This arm reaches over the wearer's left shoulder, which is the right one seen from the front, and holds up a hand strap. Its lower end is the datum.

- A socket with a 25.2 mm bore holds the first 70 mm. Two M6 bolts cross it, fore and aft, at 12 and 52.
- The arm goes forward over the shoulder, in a plane turned 12° outward from the bolts.
- Its upper end lies 245 mm along the socket's axis and 154 mm off it, pointing 65° away from the axis.
- A tip fitting plugs 30 mm into that end, with a 20.7 mm plug. A 4 mm pin crosses 14 mm from the end, 28° round from square to the plane, its inner end toward the inside of the bend.
- The strap pulls 30 mm beyond the end, with 250 N, down or 45° forward. No lasting bend.
- Outdoor use, 500 a year.

The bore and the plug call for 25 mm tube with a 2 mm wall. The worst place is the upper bolt hole, where a forward pull of 250 N makes about 68 N m. The hole takes metal from the most stressed sides and leaves a modulus of about 490 mm³. That gives 140 MPa, against a yield of 240 for 6061-T6.

Bending one tube avoids any joint between socket and tip. The 65° is made as 45° and 20°, both at a radius of 100 mm. That is four diameters, gentle enough for this wall, and one former does both. But it stretches the outer side by 12.5%, and 6061-T6 can crack from about 10%. So the tube is bent in the T4 temper, which stands about 16%, and aged to T6 before it is coated.

The first straight is 85 mm, so the bend starts 15 mm clear of the socket. The last is 56 mm, which keeps the 30 mm plug in straight tube. Bolt and pin holes are drilled after bending, since their angles are set from the bend plane. Powder coat covers the tube but leaves the fits bare.

The part in build123d (millimetres):

```python
"""Right boom."""

from collections import namedtuple
from functools import cache
from math import acos, asin, atan, atan2, copysign, cos, degrees, hypot, radians, sqrt
from build123d import *

M6_CLEAR = 6.6
SOCKET_DEPTH = 70
CROSS_BOLTS = (18, 58)
BOOM_D, BOOM_WALL, BOOM_SPLAY = 25, 2, 12
BOOM_RUNS, BOOM_BENDS, BOOM_R = (85, 64, 56), (45, 20), 100
PIN_D = 4
PIN_AT = 14
TIP_ROLL = 28
Fold = namedtuple("Fold", "line width angle radius before")


class Bed:
    """A strip that starts at place and runs along x. Elsewhere on the frame cloth is laid on it; here its middle is the tube's centre line. A step is a straight run, a fold
    (angle toward +z, radius, skew of its axis), (normal, radius): a fold to face that way,
    (plane, radius): on to that plane and a fold into it, or a plane: on to it."""

    def __init__(self, place, *steps):
        self.place, self.folds, self.starts, self.ends, self.length, self.last = place, [], [], [], 0, Location()
        for step in steps:
            if isinstance(step, Plane):
                self.length += self.way_to(step, self.end)
            elif not isinstance(step, tuple):
                self.length += step
            elif isinstance(step[0], (Plane, Vector)):
                self.fold_onto(*step)
            else:
                self.fold(*step)

    @classmethod
    def along(cls, place, path, before=(), after=(), drift=0):
        """Cloth drawn round the bars of a path in place's XZ plane, drifting toward +y by an angle."""
        start, steps = round_bars(path)
        steps = [(*step, -drift) if isinstance(step, tuple) else step / cos(radians(drift)) for step in steps]
        return cls(place * start * Rot(0, 0, drift) * cls(Location(), *before).end.inverse(), *before, *steps, *after)

    @property
    def end(self):
        return self.place * self.last * Pos(self.length, 0)

    def fold(self, angle, radius, skew=0):
        fold = Fold(Location((self.length, 0, 0), skew), radius * radians(abs(angle)), angle, radius, self.last)
        self.folds.append(fold)
        self.starts.append(self.length)
        self.length += fold.width / cos(radians(skew))
        self.ends.append(self.length)
        self.last = self.rolled(fold, fold.width)

    def fold_onto(self, target, radius):
        normal = (Location((0, 0, 0), self.end.orientation).inverse() * Pos(target.z_dir if isinstance(target, Plane) else target)).position
        normal *= copysign(1, normal.Z)
        fold = (-copysign(degrees(acos(normal.Z)), normal.X), radius, degrees(atan(normal.Y / normal.X)))
        if isinstance(target, Plane):
            self.length += self.way_to(target, Bed(self.end, fold).end)
        self.fold(*fold)

    def way_to(self, plane, point):
        return (plane.origin - point.position).dot(plane.z_dir) / self.end.x_axis.direction.dot(plane.z_dir)

    @staticmethod
    def rolled(fold, past):
        """The move of flat cloth that lies so far past a fold's first line."""
        centre = copysign(fold.radius, fold.angle)
        return fold.before * fold.line * Pos(0, 0, centre) * Rot(0, -degrees(past / centre), 0) * Pos(-past, 0, -centre) * fold.line.inverse()

    def move(self, x, y):
        move = Location()
        for fold in self.folds:
            past = (fold.line.inverse() * Pos(x, y)).position.X
            if past <= 0:
                break
            move = self.rolled(fold, min(past, fold.width))
        return move

    def at(self, x, y=0, lift=0):
        """Where a point of the flat lies in the product."""
        return self.place * self.move(x, y) * Pos(x, y, lift)

    def zones(self, face):
        """A flat face, parted at the lines of the folds: (face, its fold or None)."""
        for fold in self.folds:
            for past, kind in ((0, None), (fold.width, fold)):
                line = Plane(fold.line * Pos(past, 0) * Plane.YZ.location)
                box = line.to_local_coords(face).bounding_box()
                if box.max.Z < 1e-4:
                    yield face, kind
                    return
                if box.min.Z < -1e-4:
                    face, near = face.split(line, Keep.BOTH)
                    yield near, kind
        yield face, None


def round_bars(path):
    """The start and the steps of a strap that is drawn tight along a path."""
    bars, steps, headings = [(*bar, 0)[:3] for bar in path], [], []
    for (x0, z0, r0), (x1, z1, r1) in zip(bars, bars[1:]):
        apart = hypot(x1 - x0, z1 - z0)
        headings.append(degrees(atan2(z1 - z0, x1 - x0) - asin((r1 - r0) / apart)))
        if r0:
            way = copysign(1, r0)
            steps.append((way * (way * (headings[-1] - headings[-2]) % 360), abs(r0)))
        steps.append(sqrt(apart**2 - (r1 - r0) ** 2))
    return Pos(bars[0][0], 0, bars[0][1]) * Rot(0, -headings[0], 0), steps


@cache
def make_right_boom():
    """It starts along x and bends toward +z."""
    line = Bed(Location(), BOOM_RUNS[0], (BOOM_BENDS[0], BOOM_R), BOOM_RUNS[1], (BOOM_BENDS[1], BOOM_R), BOOM_RUNS[2])
    with BuildPart() as boom:
        with BuildLine() as path:
            marks = [line.at(x).position for x in sorted([0, *line.starts, *line.ends, line.length])]
            for k, (a, b) in enumerate(zip(marks, marks[1:])):
                TangentArc(a, b, tangent=a - marks[k - 1]) if k % 2 else Line(a, b)
        with BuildSketch(Plane.YZ):
            Circle(BOOM_D / 2)
            Circle(BOOM_D / 2 - BOOM_WALL, mode=Mode.SUBTRACT)
        sweep(path=path.line)
        with Locations(*[Pos(SOCKET_DEPTH - at, 0, 0) * Rot(-BOOM_SPLAY, 0, 0) for at in CROSS_BOLTS]):
            Cylinder(M6_CLEAR / 2, 2 * BOOM_D, mode=Mode.SUBTRACT)
        with Locations(line.end * Rot(90 + TIP_ROLL, 0, 0) * Pos(-PIN_AT, 0, 0)):
            Cylinder(PIN_D / 2, 2 * BOOM_D, mode=Mode.SUBTRACT)
    return boom.part


result = make_right_boom()
```
